- Job: hold a rubber buffer that ends the sideways travel of a carriage on a greenhouse camera gantry.
- Datum: top face of an aluminium beam, on the centreline of its 8.2 mm slot, which takes M6 slot nuts. The beam's outer edge is 20 mm from this line.
- The buffer is 15 mm in diameter and 20 mm long, with an M4 stud 5 mm long. Its axis lies along the slot, 36 mm above the beam, and meets the middle of a 12 mm plate edge.
- A guide rail lies on the same slot and ends 5 mm before the buffer's seat. Behind the seat, 300 mm of beam is free.
- Load: 240 N along the buffer, if its partner on the other beam does not touch.
- Position must be adjustable along the slot.
- Humid air, 0 to 50 °C.
- 240 a year.

The part has to turn a push 36 mm above the beam into a hold on one slot. A 40 mm length of 45 × 45 × 5 aluminium angle does this with saw cuts and three holes, then anodising against the damp.

The foot points away from the carriage. A push then presses its toe onto the beam, and two M6 screws, 17 and 36 mm behind the buffer's seat, hold the heel down. They also let the stop slide along the slot before tightening.

The weakest section is the foot at the first screw hole. The moment is 240 × 33.5 = 8,040 N·mm and the section modulus is 33.4 × 5²/6 = 139 mm³, so the stress is 58 MPa, well below the alloy's yield. The upright is tapped M4 right through; its 5 mm takes the whole stud.

The part in build123d (millimetres):

```python
"""End stop. Heel on the y axis, the upright's face on x = 0."""

from collections import namedtuple
from build123d import *

UP = (0, 0, 1)
LEFT = (-1, 0, 0)
BACK = (0, 1, 0)
HANGING = (Align.CENTER, Align.CENTER, Align.MAX)
PITCH = {3: 0.5, 4: 0.7, 5: 0.8, 6: 1, 8: 1.25, 12: 1}  # M12 is fine, as on sensors and plugs
CORE = {3: 2.5, 4: 3.3, 5: 4.2, 6: 5, 8: 6.8, 12: 11}
CLEAR = {3: 3.4, 4: 4.5, 5: 5.5, 6: 6.6, 8: 9}
LEAD_IN = 0.5
CELL = 40
TOP = 2140
Guide = namedtuple("Guide", "rail_w rail_h screw hole bore_d bore_h width length body height across along thread")
GUIDE_20 = Guide(20, 17.5, 5, 6, 9.5, 8.5, 44, 77.5, 50.5, 30, 32, 36, 6)  # HGR20 with HGH20CA
CAR_T = 12
CAR_Z = TOP + GUIDE_20.height
STOP_LEG, STOP_T, STOP_HOLES = 45, 5, (17, 36)
STOP_HIT = CAR_Z + CAR_T / 2 - TOP
Bore = namedtuple("Bore", "at normal d depth kind counterbore countersink")
HOLE_TABLE = []  # every hole of the piece in hand, for its drilling program


def facing(normal, points, along=None):
    """Places at the points, with z along the normal and x along a slot."""
    return [Location(Plane(p, x_dir=along, z_dir=normal)) for p in points]


def span(width, middle=0):
    return middle - width / 2, middle + width / 2


def holes(normal, points, d, depth, counterbore=None, countersink=0, kind="through"):
    """Holes from the face that looks along the normal. kind: through, seat (flat-bottomed) or reamed; reamed ones over 10 get a lead-in."""
    countersink = d + 2 * LEAD_IN if kind == "reamed" and d > 10 else countersink
    places = facing(normal, points)
    with Locations(*places):
        Cylinder(d / 2, depth, align=HANGING, mode=Mode.SUBTRACT)
        if counterbore:
            Cylinder(counterbore[0] / 2, counterbore[1], align=HANGING, mode=Mode.SUBTRACT)
        if countersink:
            Cone(d / 2, countersink / 2, (countersink - d) / 2, align=HANGING, mode=Mode.SUBTRACT)
    HOLE_TABLE.extend(Bore(p, normal, d, depth, kind, counterbore, countersink) for p in points)


def tapped(normal, points, size, depth, kind="tapped"):
    """Threads at their major diameter. kind: tapped (through), blind (drilled 3 pitches deeper), or port (a profile's own bore)."""
    holes(normal, points, size, depth, kind=kind)
    if kind == "blind":
        r, floor = CORE[size] / 2, depth + 3 * PITCH[size]
        with Locations(*facing(normal, points)):
            add(turned([(0, 0), (r, 0), (r, -floor), (0, -floor - 0.6 * r)]), mode=Mode.SUBTRACT)


def outline(points, radius=0):
    with BuildSketch() as shape:
        Polygon(*points, align=None)
        if radius:
            fillet(shape.vertices(), radius)
    return shape.sketch


def turned(points):
    """A body of revolution about z, from (radius, z) points."""
    with BuildPart() as body:
        revolve(Plane.XZ * outline(points), Axis.Z)
    return body.part


def along_y(section, ys):
    """Extrudes an (x, z) section between two values of y."""
    extrude(Plane.XZ.offset(-ys[0]) * section, ys[1] - ys[0], dir=BACK)


with BuildPart() as stop:
    along_y(outline([(0, 0), (STOP_LEG, 0), (STOP_LEG, STOP_T), (STOP_T, STOP_T), (STOP_T, STOP_LEG), (0, STOP_LEG)]), span(CELL))
    holes(UP, [(x, 0, STOP_T) for x in STOP_HOLES], CLEAR[6], STOP_T)
    tapped(LEFT, [(0, 0, STOP_HIT)], 4, STOP_T)

result = stop.part
```
